- One link of a small robot's track. 21 make a loop and a robot has two loops: 126,000 a year.
- Datum: midway between its two pins, on the pin line.
- Pins at ±12.3 mm, steel, Ø1.5 x 28.3, with a Ø2.3 head that must end flush. Each joins two links, should stay fast in one and turn in the other.
- A wheel 56 mm across and 8 wide, with a finely toothed rim, bears on the inner face 2 mm from the pin line. It drives by friction alone.
- On the wheel, neighbouring links fold 45° inwards.
- Pull up to 15 N. In turns the wheel pushes sideways with up to 5 N, and the track must stay on.
- The robot's body is 16.75 mm from the track's centre line.
- It runs on smooth floors, carpet and rubber mats, dry but dusty.

Grip is needed on both faces, on the floor and on the wheel, so I choose TPU. At this volume it is injection moulded. The mould parts on the pin line, so pads and studs draw one way and lugs the other; side cores form the pin bores.

The link is 28.5 mm wide, which leaves 2.5 mm to the body. A fork with a 14.2 mm gap takes the next link's 13.6 mm tongue. The fork's 1.35 mm bores grip the pin, and the tongue turns on it in 1.7 mm.

Four tapered lugs stand beside the wheel with 0.4 mm of play at the seat. If one lug took the whole 5 N at its tip, its weakest section would see about 3 MPa.

Two pads with eight low studs meet the floor. The band between them is 2.2 mm thick and has two 4 mm holes that let dirt out.

CAD program (CadQuery, mm):

```python
"""Track link."""

import math
import cadquery as cq

PITCH = 24.6
LINK_W, FORK_GAP, TONGUE_W, SHOULDER_X = 28.5, 14.2, 13.6, 9.5
KNUCKLE_R, SEAT_DEPTH, PAD_H, PAD_X, BAND_H, BAND_X = 2.3, 2, 3.8, 5, 0.2, 3.1  # the wheel's serrated rim grips the smooth seat
STUD_D, STUD_H, STUD_X, STUD_PITCH = 3, 0.7, 7.2, 7.8
MUD_HOLE_D, MUD_HOLE_Y = 4, 7.8
LUG_X, LUG_Y, LUG_BASE, LUG_TIP, LUG_DEPTH = 5.8, (6.4, 5.7), (5.4, 4.2), (2.2, 1.8), 7.3
PIN_HEAD_D = 2.3
PIN_RIM = 0.25
FORK_BORE, TONGUE_BORE = 1.35, 1.7  # the fork grips the pin and the tongue turns on it
TONGUE_X = PITCH / 2 - 0.08  # the pin pulls against this bore's outer side, so a taut track keeps its pitch
DRAFT = 1
LEAD_IN = 0.3


def pin_bores():
    """The bores on a link's +y side, with their funnels; the fork's funnel is also the seat of the pin's head."""
    bores = []
    for x, d, start, mouth, flare in ((-PITCH / 2, FORK_BORE, FORK_GAP / 2 - 1, LINK_W / 2 - PIN_RIM, (PIN_HEAD_D - FORK_BORE) / 2),
                                      (TONGUE_X, TONGUE_BORE, 0, TONGUE_W / 2 - 0.1, LEAD_IN)):
        bores.append(
            cq.Workplane("XY", origin=(x, 0, 0))
            .polyline([(0, start), (d / 2, start), (d / 2, mouth - flare), (d / 2 + flare, mouth), (d / 2 + flare, 2 * LINK_W), (0, 2 * LINK_W)])
            .close()
            .revolve(360, (0, 0, 0), (0, 1, 0))
        )
    return bores


def plan(inset=0):
    """Corners of the link seen from above, with every side moved inwards by inset."""
    back, shoulder, end = SHOULDER_X - PITCH - 2 + inset, SHOULDER_X - inset, SHOULDER_X + PAD_X + 2 - inset
    crotch = -SHOULDER_X + inset
    side, tongue, gap = LINK_W / 2 - inset, TONGUE_W / 2 - inset, FORK_GAP / 2 + inset
    return [
        (back, -side), (shoulder, -side), (shoulder, -tongue), (end, -tongue),
        (end, tongue), (shoulder, tongue), (shoulder, side), (back, side),
        (back, gap), (crotch, gap), (crotch, -gap), (back, -gap),
    ]


def make_link():
    half = PITCH / 2
    tip = half + KNUCKLE_R
    nose = (-half - KNUCKLE_R * math.sin(math.radians(25)), KNUCKLE_R * math.cos(math.radians(25)))
    # the arc from the nose runs level into the pad
    run, rise = -PAD_X - nose[0], PAD_H - nose[1]
    back_r = (run ** 2 + rise ** 2) / (2 * rise)
    link = (
        cq.Workplane("XZ")
        .moveTo(-PAD_X, PAD_H)
        .lineTo(-BAND_X, BAND_H)
        .lineTo(BAND_X, BAND_H)
        .lineTo(PAD_X, PAD_H)
        .lineTo(tip - PAD_H, PAD_H)
        .radiusArc((tip, 0), PAD_H)
        .radiusArc((half, -KNUCKLE_R), KNUCKLE_R)
        .threePointArc((0, -SEAT_DEPTH), (-half, -KNUCKLE_R))
        .threePointArc((-tip, 0), nose)
        .radiusArc((-PAD_X, PAD_H), back_r)
        .close()
        .extrude(LINK_W, both=True)
    )

    # drafted both ways from the middle plane
    height = PAD_H + 1
    upper = cq.Workplane("XY").polyline(plan()).close().extrude(height, taper=DRAFT)
    lower = (
        cq.Workplane("XY")
        .polyline(plan())
        .close()
        .workplane(offset=-height)
        .polyline(plan(height * math.tan(math.radians(DRAFT))))
        .close()
        .loft()
    )
    link = link.intersect(upper.union(lower))

    ball = (STUD_D ** 2 / 4 + STUD_H ** 2) / (2 * STUD_H)
    studs = (
        cq.Workplane("XY", origin=(0, 0, PAD_H + STUD_H - ball))
        .rarray(2 * STUD_X, STUD_PITCH, 2, 4)
        .sphere(ball)
    )
    link = link.union(studs)

    for x in (-LUG_X, LUG_X):
        for side in (-1, 1):
            lug = (
                cq.Workplane("XY", origin=(x, side * LUG_Y[0], -1))
                .rect(*LUG_BASE)
                .workplane(offset=1 - LUG_DEPTH)
                .center(0, side * (LUG_Y[1] - LUG_Y[0]))
                .rect(*LUG_TIP)
                .loft()
            )
            link = link.union(lug)

    mud_holes = (
        cq.Workplane("XY", origin=(0, 0, -KNUCKLE_R))
        .pushPoints([(0, MUD_HOLE_Y), (0, -MUD_HOLE_Y)])
        .circle(MUD_HOLE_D / 2)
        .extrude(KNUCKLE_R + PAD_H)
    )
    link = link.cut(mud_holes)

    for bore in pin_bores():
        link = link.cut(bore).cut(bore.mirror("XZ"))
    return link


result = make_link()
```
